This is the wearer's right half of a harness's chest buckle, opened with one gloved hand, where two straps of 25 × 1.5 mm webbing meet: one is sewn on for good and leaves 66° above level with 280 N, the other leaves 47° below level with 350 N and is shortened by its tail, so that together they pull the halves apart with 353 N. The left half enters level with two sprung prongs; from the joint plane they reach 33 mm in, measure 35.8 mm over their outer sides and 39 mm over their barbs, are 7.5 mm thick at the joint and taper by 0.6° a side, with the barbs' holding faces 18.3 mm in and undercut by 12°, and a 3.6 mm wide tongue between them. Make 8,000 a year for outdoor use.

The prongs settle the body: a pocket 36.6 × 8.1 mm at its mouth, with the same 0.6° taper, leaves 0.2 to 0.4 mm of play round them. Walls of 2.2 and 1.7 mm bring the body to 41 × 11.5 mm.

The barbs seat 18 mm in, on faces undercut by 12°, so a pull draws them outward and not free. Behind each seat a 16 mm window opens to the top or bottom edge, where thumb and finger squeeze the prongs.

Each strap gets its own bar, square to its pull. The upper is a smooth 5.5 mm bar in an eye. The lower is a toothed bar behind a toothed lip; the strap climbs at 45° between them and pinches its tail. Both bars have keels against bending.

I mould it in acetal for toughness and low friction. The mould parts through the bars' axes, and one side core forms the pocket. The wing is hollow behind a 2 mm face, which keeps the walls even.

The part in CadQuery (millimetres):

```python
"""Chest socket.

x runs from the middle of its body toward the left half, with the joint plane at x = 18.7. y is up, and z points away from the chest, from the lower strap's underside.
The wing is drawn as the left half has it, and mirrored at the end.
"""

import math
import cadquery as cq

WEB = 1.5  # thickness of all webbing
STRAP = 25
SLOT_PLAY = 2  # a slot is so much wider than its webbing
LAP_GAP = 0.1  # between two layers of a sewn loop
EASE = 3  # radius at which a loop comes back to its strap
DRAFT = 1
WALL = 2
BAR, KEEL = 5.5, 3  # diameter of a strap bar; a keel inside the loop deepens it by so much along the pull
WRAP = BAR / 2 + WEB / 2 + 0.05  # radius of the webbing's middle round a bar
WRAP_LEAN, LOCK_LEAN = 45, 40  # a strap comes back from its bar at this angle: in a sewn loop, and in a lock
CLIMB = 45  # a strap climbs at this angle from a lock's lip to its bar, so that its pull pinches its tail on the lip
LIP = 3.2
LIP_LEVEL = 2 * WEB + LAP_GAP + LIP / 2  # its axis: tail and loaded webbing lie under it
BITE, BITE_TURNS = 0.4, (-30, 0, 30)  # sharp teeth along bar and lip stand so far proud, and sink into the webbing
LOCK_FOOT, LOCK_TOP, LOCK_WALL = 6.5, 15, 2
CHEST_HALF, CHEST_WIDTH, CHEST_BACK = 19, 41, LOCK_TOP - 11.5  # the socket's body
CHEST_WING = [(CHEST_HALF, -20.5), (22, -20.5), (33.5, -33, 1.5), (60, -8, 1.5), (50, 14.5, 2), (60, 10.5, 6), (68, 27.5, 5), (33.5, 43, 5), (24, 20.5, 2), (CHEST_HALF, 20.5)]
CHEST_HOLLOW = [(27.5, 19, 0.6), (40.5, 18, 5), (46.5, 7, 4), (46.5, 4, 1), (54.5, -4, 0.6), (48, 10.5, 3), (48.5, 14, 2), (54, 15, 0.6), (30.5, 26, 0.6)]  # in the wing's back
CHEST_CORES, CHEST_CORE = [(22, -16.5), (22, 17), (26, -22), (56, -6), (34.3, 38), (63.5, 25)], 2.2  # in its back, where bars and frame meet
CHEST_CHEEK = 2.5  # two cheeks in its back carry the ends of the lip
CHEST_WINDOW = [(23, -14, 1.2), (44, 6, 3), (39, 15, 3), (23, 16, 3)]
EYE_BAR_AT, EYE_TURN, EYE_SLOT = (49, 31.5), 66, 10  # the shoulder strap's bar, and the way the strap leaves it
LADDER_BAR_AT, LADDER_TURN, LADDER_WINDOW = (38.5, -11), -47, (-5.3, 8.5)
CHEST_LATCH = (18, 16)
LATCH_FACE = 1.7
LATCH_SIDE = 2.2
LATCH_PLAY = 0.3
LATCH_DRAFT = 0.6  # of the socket's pocket; the prongs taper with it, and keep their play to their tips
BARB_HOOK = 12  # barb and seat are undercut by this angle, so that a pull draws the barb outward


def place(x, y, turn=0):
    """A place in the plan, turned about z."""
    return cq.Location((x, y, 0), (0, 0, 1), turn)


def rim(corners, inset=0):
    """The wire of lines and arcs round corners (x, y, radius), drawn in by inset."""
    points = [cq.Vector(corner[0], corner[1], 0) for corner in corners]
    way = math.copysign(1, sum(a.cross(b).z for a, b in zip(points, points[1:] + points[:1])))
    sides = [(b - a).normalized() for a, b in zip(points, points[1:] + points[:1])]
    inward = [cq.Vector(-side.y, side.x, 0) * way for side in sides]
    turns = []
    for k, (point, corner) in enumerate(zip(points, corners)):
        turn = math.atan2(sides[k - 1].cross(sides[k]).z, sides[k - 1].dot(sides[k]))
        point = point + (inward[k - 1] + inward[k]) * (inset / (1 + math.cos(turn)))
        radius = max(corner[2] - inset * way * math.copysign(1, turn), 0) if any(corner[2:]) else 0
        reach = radius * math.tan(abs(turn) / 2)
        turns.append((point - sides[k - 1] * reach, point + sides[k] * reach))
    edges = []
    for k, (start, end) in enumerate(turns):
        if (end - start).Length > 1e-6:
            edges.append(cq.Edge.makeTangentArc(start, sides[k - 1], end))
        edges.append(cq.Edge.makeLine(end, turns[(k + 1) % len(turns)][0]))
    return cq.Wire.assembleEdges(edges)


def drafted(corners, start, end, draft=DRAFT):
    """A solid from one height to another, which narrows by draft on its way."""
    inset = abs(end - start) * math.tan(math.radians(draft))
    return cq.Solid.makeLoft(
        [rim(corners).moved(cq.Location((0, 0, start))), rim(corners, inset).moved(cq.Location((0, 0, end)))], True
    )


def straight(wire, length):
    """A straight solid, half its length to either side of the wire."""
    face = cq.Face.makeFromWires(wire.moved(cq.Location((0, 0, -length / 2))))
    return cq.Solid.extrudeLinear(face, cq.Vector(0, 0, length))


def field(x0, x1, y0, y1, radius=1):
    """A rectangle with round corners."""
    return [(x0, y0, radius), (x1, y0, radius), (x1, y1, radius), (x0, y1, radius)]


def dive(radius, lean, drop, ease=EASE):
    """The straight run by which a strap that leaves a loop at an angle comes down to a level that lies drop below the loop's axis."""
    return (radius * math.cos(math.radians(lean)) - ease * (1 - math.cos(math.radians(lean))) + drop) / math.sin(math.radians(lean))


def loop_length(radius=WRAP, lean=WRAP_LEAN, ease=EASE):
    """From a loop's bar to where its two layers meet."""
    return (radius + ease) * math.sin(math.radians(lean)) + dive(radius, lean, radius - WEB - LAP_GAP, ease) * math.cos(math.radians(lean))


def raised_loop(climb, lean, ease):
    """How far on and how high the bar lies to which a doubled strap climbs, goes round it and comes back on top."""
    outer, length = ease + WEB + LAP_GAP, loop_length(WRAP, lean, ease)
    ahead, high, _ = (place(0, WEB / 2 + outer, climb) * place(length, WRAP - outer)).toTuple()[0]
    return ahead, high


def polar(radius, angle):
    return radius * math.cos(math.radians(angle)), radius * math.sin(math.radians(angle))


LIP_AHEAD, BAR_LEVEL = raised_loop(CLIMB, LOCK_LEAN, (LIP + WEB) / 2)  # a lock's lip lies so far ahead of its bar
EYE = place(*EYE_BAR_AT, EYE_TURN)  # on the chest buckle's left wing
LADDER = place(*LADDER_BAR_AT, LADDER_TURN)


def disc(centre, d):
    return cq.Wire.makeCircle(d / 2, cq.Vector(*centre, 0), cq.Vector(0, 0, 1))


def teeth(centre, d, way):
    """Pointed teeth on the top (90) or the bottom (-90) of a round bar's section."""
    tooth = rim([(0, 0), (-2 * BITE, 1.5 * BITE), (-2 * BITE, -1.5 * BITE)])
    return [tooth.moved(place(*centre, way + turn) * place(d / 2 + BITE, 0)) for turn in BITE_TURNS]


def keeled(centre, first, last, depth):
    """The section of a bar whose keel follows its tangents at two angles, and ends so far beyond the round."""
    middle, half = (first + last) / 2, math.radians(last - first) / 2
    reach = (BAR / 2 - (BAR / 2 + depth) * math.cos(half)) / math.sin(half)
    keel = rim([(0, 0), polar(BAR / 2, first - middle), (BAR / 2 + depth, -reach, 0.5), (BAR / 2 + depth, reach, 0.5), polar(BAR / 2, last - middle)])
    return [disc(centre, BAR), keel.moved(place(*centre, middle))]


def crossbar(section, length):
    """A bar along y, from the overlapping outlines of its section in x and z."""
    first, *others = [straight(wire, length) for wire in section]
    return first.fuse(*others).clean().moved(cq.Plane.named("XZ").location)


def gripping_bars(length, nose):
    """A lock's toothed bar, at x = 0, and the toothed lip between it and the nose."""
    bar, lip = (0, BAR_LEVEL), (LIP_AHEAD, LIP_LEVEL)
    section = keeled(bar, -90 - CLIMB, -DRAFT, KEEL) + [disc(lip, LIP)]
    section.append(rim(field(LIP_AHEAD - LIP / 2, LIP_AHEAD + LIP / 2, LIP_LEVEL, BAR_LEVEL, 0)))
    section.append(rim(field(LIP_AHEAD, nose, BAR_LEVEL - WALL, BAR_LEVEL, 0)))
    section += teeth(bar, BAR, 90) + teeth(lip, LIP, -90)
    return crossbar(section, length)


def latch_pocket(width, thick, latch, draft=LATCH_DRAFT):
    """The room for a plug's prongs, from the joint at x = 0 toward -x, about z = 0."""
    y, z = width / 2 - LATCH_SIDE, thick / 2 - LATCH_FACE
    return drafted(field(-y, y, -z, z, 0.6), 0, -sum(latch) - 3, draft).moved(cq.Plane.named("YZ").location)


def barb_seat(width, mouth, y):
    """The point of a finger bay's undercut end that lies at y."""
    return (y - width / 2 + LATCH_SIDE) * math.tan(math.radians(BARB_HOOK)) - mouth, y


def finger_bays(width, latch):
    """The two windows through which the prongs are pressed."""
    mouth, bay = latch
    outer, inner = width / 2 + 1, width / 2 - LATCH_SIDE - 2
    corners = [barb_seat(width, mouth, outer), (*barb_seat(width, mouth, inner), 1), (4 - mouth - bay, inner, 4), (-mouth - bay, outer)]
    return [rim([(x, side * y, *radius) for x, y, *radius in corners]) for side in (-1, 1)]


def chest_wing():
    """The chest buckle's left wing: an eye for the shoulder strap and a ladder lock for the strap below."""
    slot = (STRAP + SLOT_PLAY) / 2
    wing = cq.Workplane(obj=drafted(CHEST_WING, BAR_LEVEL, LOCK_TOP)).union(drafted(CHEST_WING, BAR_LEVEL, LOCK_FOOT))
    openings = [
        (CHEST_WINDOW, place(0, 0)),
        (field(-EYE_SLOT, 12, -slot - 0.1, slot + 0.1, 2), EYE),
        (field(*LADDER_WINDOW, -slot - 0.1, slot + 0.1), LADDER),
    ]
    for corners, at in openings:
        wing = wing.cut(drafted(corners, BAR_LEVEL, LOCK_TOP, -DRAFT).moved(at))
    for corners, at in openings + [(field(0, 20, -slot - 0.1, slot + 0.1, 0), LADDER)]:
        wing = wing.cut(drafted(corners, BAR_LEVEL, 0, -DRAFT).moved(at))
    wing = wing.cut(drafted(CHEST_HOLLOW, LOCK_FOOT, LOCK_TOP - WALL))
    for y in (slot + 0.2, -slot - 0.2 - CHEST_CHEEK):
        cheek = field(-BAR, LADDER_WINDOW[1] + LOCK_WALL, y, y + CHEST_CHEEK, 0.5)
        wing = wing.union(drafted(cheek, LOCK_FOOT, LIP_LEVEL - LIP / 2 - BITE).moved(LADDER))
    eye_bar = crossbar(keeled((0, BAR_LEVEL), -WRAP_LEAN, WRAP_LEAN, KEEL / 4), 2 * slot + LOCK_WALL)
    wing = wing.union(eye_bar.moved(EYE))
    wing = wing.union(gripping_bars(2 * slot + LOCK_WALL, LADDER_WINDOW[1] + LOCK_WALL).moved(LADDER))
    cores = cq.Workplane("XY").pushPoints(CHEST_CORES).circle(CHEST_CORE / 2).extrude(LOCK_TOP - WALL, taper=DRAFT)
    return wing.cut(cores)


CHEST_JOINT = cq.Location((CHEST_HALF - LATCH_PLAY, 0, (LOCK_TOP + CHEST_BACK) / 2))

plan = field(-CHEST_HALF - 0.5, CHEST_HALF - LATCH_PLAY, -CHEST_WIDTH / 2, CHEST_WIDTH / 2)
socket = cq.Workplane(obj=drafted(plan, BAR_LEVEL, LOCK_TOP)).union(drafted(plan, BAR_LEVEL, CHEST_BACK))
for bay in finger_bays(CHEST_WIDTH, CHEST_LATCH):
    socket = socket.cut(straight(bay, 3 * LOCK_TOP).moved(place(CHEST_HALF - LATCH_PLAY, 0)))
socket = socket.cut(latch_pocket(CHEST_WIDTH, LOCK_TOP - CHEST_BACK, CHEST_LATCH).moved(CHEST_JOINT))
socket = socket.union(chest_wing().mirror("YZ"))

result = socket
```
